A tracked carrier weighing 300 kg loaded sometimes slides over stones with its belly. Its floor is 1.9 mm steel sheet, flat for 867 mm lengthwise, and needs two runners beneath it, 80 mm to each side of the centreline, that keep stones off the sheet and stiffen it. Each may carry half the weight, 1,470 N, spread along its length, in mud and water, and must ride up over things whether the machine drives forwards or backwards. They may hang no more than 25 mm below the floor. We need 400 a year.

The runner has to be a wear strip and a beam at once, so I use square tube, 19.05 mm with a 1.5 mm wall, in S355. It is welded along the floor. Taken alone as a beam held at its ends, it sees 1,470 × 0.857 / 8 = 157 N·m. On a section modulus of about 543 mm³, rounded corners counted, that is 290 MPa, below the 355 MPa yield, and the floor welded to it helps. The whole load on one stone at mid-length would double the moment, and there the tube does depend on the floor.

Both ends are sawn at 60 degrees, with the long side of 857 mm against the floor. Each end rises over 33 mm and slides up instead of catching. The ends stay open, so water can run out again. Sawing is the only shaping, and the paint will wear off underneath.

CAD program (build123d, mm):

```python
"""Belly skid. Its length runs along z, from one end's mid-height, and the floor lies on its -x side."""

import math
from build123d import *

BOX, BOX_WALL, BOX_R = 19.05, 1.5, 2  # square tube: side, wall and corner radius
TAIL_Y = 495
CHIN_Y = -372
SKID_YS = (CHIN_Y + 4, TAIL_Y - 6)
SKID_MITRE = 60


def outline(*corners):
    """A polygon; a corner's third number is its radius."""
    with BuildSketch(mode=Mode.PRIVATE) as shape:
        Polygon(*[c[:2] for c in corners], align=None)
        for radius in sorted({c[2] for c in corners if len(c) > 2}):
            fillet([v for v in shape.vertices() if any(c[2:] == (radius,) and math.dist(c[:2], (v.X, v.Y)) < 1e-4 for c in corners)], radius)
    return shape.sketch


def block(width, length, start, end, radius=0, places=((0, 0),), plane=Plane.XY, mode=Mode.ADD):
    """Blocks or pockets with rounded corners on the open part."""
    with BuildSketch(plane.offset(start), mode=Mode.PRIVATE) as shape:
        with Locations(*places):
            RectangleRounded(width, length, radius) if radius else Rectangle(width, length)
    extrude(shape.sketch, amount=end - start, mode=mode)


def square_tube(end, start=0):
    """Square tube on the open part, along z."""
    block(BOX, BOX, start, end, BOX_R)
    block(BOX - 2 * BOX_WALL, BOX - 2 * BOX_WALL, start, end, BOX_R - BOX_WALL, mode=Mode.SUBTRACT)


SKID_RAMP = BOX * math.tan(math.radians(SKID_MITRE))
SKID_L = SKID_YS[1] - SKID_YS[0] - SKID_RAMP  # along its middle

with BuildPart() as skid:
    square_tube(SKID_L + SKID_RAMP, -SKID_RAMP)
    mitres = outline((-BOX, -SKID_RAMP), (BOX, SKID_RAMP), (BOX, SKID_L - SKID_RAMP), (-BOX, SKID_L + SKID_RAMP))
    extrude(Plane.XZ * mitres, amount=BOX, both=True, mode=Mode.INTERSECT)

result = skid.part
```
